Closing the top of a brake cylinder, this piece passes fluid at 207 bar to a flared 4.75 mm brake tube in an ISO 4038 port, M10 x 1, on the same axis. Taking the cylinder's neck face as datum, it enters an M14 x 1.5 thread tapped 22 mm deep, seals on a copper washer 1.5 mm thick, 14.2 mm inside and 19.3 mm outside, and gives a 9.6 mm return spring its seat 12.5 mm below the datum, where a 7 mm stem may also strike with 3.2 kN. It may rise 30 mm above the datum, must stand mud and salt, is tightened to 25 N m, and is needed 50,000 times a year.

All its features lie on one axis and a spanner has to turn it, so it is sawn from 17 mm brass hexagon, C360, and turned. Brass needs no plating against salt.

The hexagon is 11.5 mm tall, enough for a port drilled 10 mm deep and tapped 8.5 mm, with a 120° cone below it for the flared tube. A 3.3 mm passage leads on to the spring's pocket, 10.2 mm wide and 4.5 mm deep. Its floor takes spring and stem.

The shank is 18.5 mm long. Under the shoulder, 1 mm at full diameter centres the washer, and a relief lets the threading tool run out. The relief is the smallest section that carries the whole clamping load: 25 N m gives about 8.9 kN over 101 mm², or 88 MPa. At 207 bar the fluid lifts with 3.3 kN over the washer's hole, so the joint stays clamped.

The model, in CadQuery:

```python
"""Outlet fitting. z = 0 is the sealing shoulder."""

from math import cos, radians, tan
import cadquery as cq

BREAK, FINE_BREAK = 0.5, 0.2  # edge chamfers
THREAD_D = 14
HEX_AF = 17
HEX_L = 11.5
HEX_CORNERS = 19.3
SHANK_L, PILOT_L, RELIEF_D, RELIEF_W = 18.5, 1, 11.8, 2.5
POCKET_D, POCKET_L = 10.2, 4.5  # takes the spring's far end
PORT_D, PORT_P, PORT_TAP, PORT_L = 10, 1, 8.5, 10  # ISO 4038 port, M10 x 1 for flared 4.75 mm brake tube
PORT_CONE, OUTLET_D = 120, 3.3

corner, drill_r, floor = HEX_CORNERS / 2, (PORT_D - PORT_P) / 2, HEX_L - PORT_L
seat = (drill_r - OUTLET_D / 2) / tan(radians(PORT_CONE / 2))
lead, relief = (THREAD_D - RELIEF_D) / 2, -PILOT_L - RELIEF_W

hexagon = cq.Workplane("XY").polygon(6, HEX_AF / cos(radians(30))).extrude(SHANK_L, both=True)
fitting = (
    cq.Workplane("XZ")
    .polyline([
        (POCKET_D / 2, -SHANK_L), (RELIEF_D / 2, -SHANK_L), (THREAD_D / 2, lead - SHANK_L), (THREAD_D / 2, relief),
        (RELIEF_D / 2, relief), (RELIEF_D / 2, -PILOT_L), (THREAD_D / 2, -PILOT_L), (THREAD_D / 2, 0),
        (corner - BREAK, 0), (corner, BREAK), (corner, HEX_L - BREAK), (corner - BREAK, HEX_L),
        (PORT_D / 2 + FINE_BREAK, HEX_L), (PORT_D / 2, HEX_L - FINE_BREAK), (PORT_D / 2, HEX_L - PORT_TAP),
        (drill_r, HEX_L - PORT_TAP), (drill_r, floor), (OUTLET_D / 2, floor - seat),
        (OUTLET_D / 2, POCKET_L - SHANK_L), (POCKET_D / 2, POCKET_L - SHANK_L),
    ])
    .close()
    .revolve(360, (0, 0, 0), (0, 1, 0))
    .intersect(hexagon)
)

result = fitting
```
